Needed: the toothed pulley that drives a pool cleaner's right-hand wheels, front and rear. 80,000 a year, preferably all alike.
- It sits on the wheel's ASA hub: 23 mm across, with a shoulder at one end and 11.1 mm long from there. A key on the hub, 3 mm wide, reaches 12.4 mm from the axis.
- Belts: T5, 4 mm wide. The rear wheel's belt runs centred 2.35 mm from the shoulder, the front one's 8.25 mm.
- The driving pulley has 30 teeth, and the wheels turn at its speed. Its flanges guide the belts.
- At assembly the wheel is pushed sideways into a belt that is already hanging there.
- Torque: up to 2.0 N m when the drive stalls, with all of it on one wheel.
- Sandy, chlorinated water.

Equal speed means 30 teeth, 46.9 mm over the tips. At stall the belt pulls 2.0 N m / 23.9 mm = 84 N, shared by the 15 teeth in mesh.

The two belts run in different planes. I make the pulley 10.6 mm wide, so that it covers both, and one mould serves front and rear. It has no flange, since it must slide sideways into a hanging belt.

It is moulded in ASA, the hub's own material, so that the two can be welded. The keyway, 3.2 mm wide, sets its angle and helps to carry the torque. Moulded in one with the wheel, it would leave an undercut round the thinner hub behind it.

The mould parts in the middle, and teeth and bore are drafted from there toward both ends. Each end is hollowed out to leave a 2.4 mm web, which keeps the wall even and the teeth round.

CAD program (build123d, mm):

```python
"""Wheel pulley. z runs along its axis from the middle of its width; the hub's shoulder lies at z = 5.3. Both ends are alike."""

import math
from build123d import *

DRAFT = 1.0
BELT_PITCH = 5
PULLEY_TEETH = 30
PITCH_R = PULLEY_TEETH * BELT_PITCH / (2 * math.pi)
PULLEY_R = PITCH_R - 0.42
TRACK_W = 4.7
FLANGE_T = 1.2
PULLEY_W = 2 * TRACK_W + FLANGE_T
NECK_SEAT_D = 23


def polar(radius, angle):
    return radius * math.cos(math.radians(angle)), radius * math.sin(math.radians(angle))


def bent(points, radii, closed):
    """Lines from point to point, with an arc at each corner that has a radius."""
    turns = []
    for k, (point, radius) in enumerate(zip(points, radii)):
        if not radius:
            turns.append((point, None, point))
            continue
        back, on = (points[k - 1] - point).normalized(), (points[(k + 1) % len(points)] - point).normalized()
        half = math.radians(back.get_angle(on)) / 2
        reach = radius / math.tan(half)
        turns.append((point + back * reach, point + (back + on).normalized() * radius * (1 / math.sin(half) - 1), point + on * reach))
    edges = []
    for k, (start, middle, end) in enumerate(turns):
        if middle is not None:
            edges.append(Edge.make_three_point_arc(start, middle, end))
        if closed or k + 1 < len(turns):
            edges.append(Edge.make_line(end, turns[(k + 1) % len(turns)][0]))
    return Wire(edges)


def outline(corners, plane=Plane.XY):
    """A flat face through corners (u, v) or (u, v, radius)."""
    return Face(bent([plane.from_local_coords(c[:2]) for c in corners], [c[2] if len(c) > 2 else 0 for c in corners], True))


def rectangle(u0, v0, u1, v1, *radius):
    return [(u0, v0, *radius), (u1, v0, *radius), (u1, v1, *radius), (u0, v1, *radius)]


def between(first, second):
    return Solid.make_loft([first.outer_wire(), second.outer_wire()], ruled=True)


def drafted(corners, start, end, angle=DRAFT, plane=Plane.XY):
    """A prism that has the given outline at start and narrows toward end."""
    straight, way = prism(corners, start, end, plane), plane.z_dir * math.copysign(1, end - start)
    sides = [face for face in straight.faces() if abs(face.normal_at().dot(way)) < 0.5]
    return straight.draft(sides, Plane(plane.offset(start).origin, z_dir=way), angle)


def prism(corners, start, end, plane=Plane.XY):
    return Solid.extrude(outline(corners, plane.offset(start)), plane.z_dir * (end - start))


def turned(profile, origin=(0, 0, 0), way=(0, 0, 1)):
    """A solid of revolution from (radius, height) corners."""
    way = Vector(way).normalized()
    seam = Vector(0, 1, 0) if abs(way.Y) < 0.9 else Vector(0, 0, 1)
    seam = (seam - way * seam.dot(way)).normalized()
    return Solid.revolve(outline(profile, Plane(origin, seam, seam.cross(way))), 360, Axis(origin, way))


def closed(edges):
    """A face from edges in their order; gaps between them are bridged by lines."""
    ring = []
    for edge, following in zip(edges, edges[1:] + edges[:1]):
        ring.append(edge)
        if (edge @ 1 - following @ 0).length > 1e-5:
            ring.append(Edge.make_line(edge @ 1, following @ 0))
    return Face(Wire(ring))


def pulley_teeth(z, less=0.0):
    """The outline of a T5 pulley, with a groove at the top."""
    tip, root, edges = PULLEY_R - less, PULLEY_R - 1.4 - less, []
    for k in range(PULLEY_TEETH):
        angle, step = 90 + k * 360 / PULLEY_TEETH, 360 / PULLEY_TEETH
        wide, narrow = math.degrees((1.5 + less) / tip), math.degrees((0.9 + less / 2) / root)
        edges.append(Edge.make_line((*polar(root, angle - narrow), z), (*polar(root, angle + narrow), z)))
        edges.append(Edge.make_three_point_arc(*[(*polar(tip, a), z) for a in (angle + wide, angle + step / 2, angle + step - wide)]))
    return closed(edges)


PULLEY_RIM = PULLEY_R - 4

end, bore = PULLEY_W / 2, NECK_SEAT_D / 2 + 0.08
with BuildPart() as pulley:
    for way in (-1, 1):
        add(between(pulley_teeth(0), pulley_teeth(way * end, 0.07)))
        add(turned([(14.6, way * 1.2), (PULLEY_RIM - 0.1, way * 1.2), (PULLEY_RIM, way * end), (14.5, way * end)]), mode=Mode.SUBTRACT)
    add(turned([(0, -end), (bore + 0.07, -end), (bore, 0), (bore + 0.07, end), (0, end)]), mode=Mode.SUBTRACT)
    for way in (-1, 1):
        add(drafted(rectangle(-1.6, 10, 1.6, 12.5), 0, way * end, -0.6), mode=Mode.SUBTRACT)

result = pulley.part
```
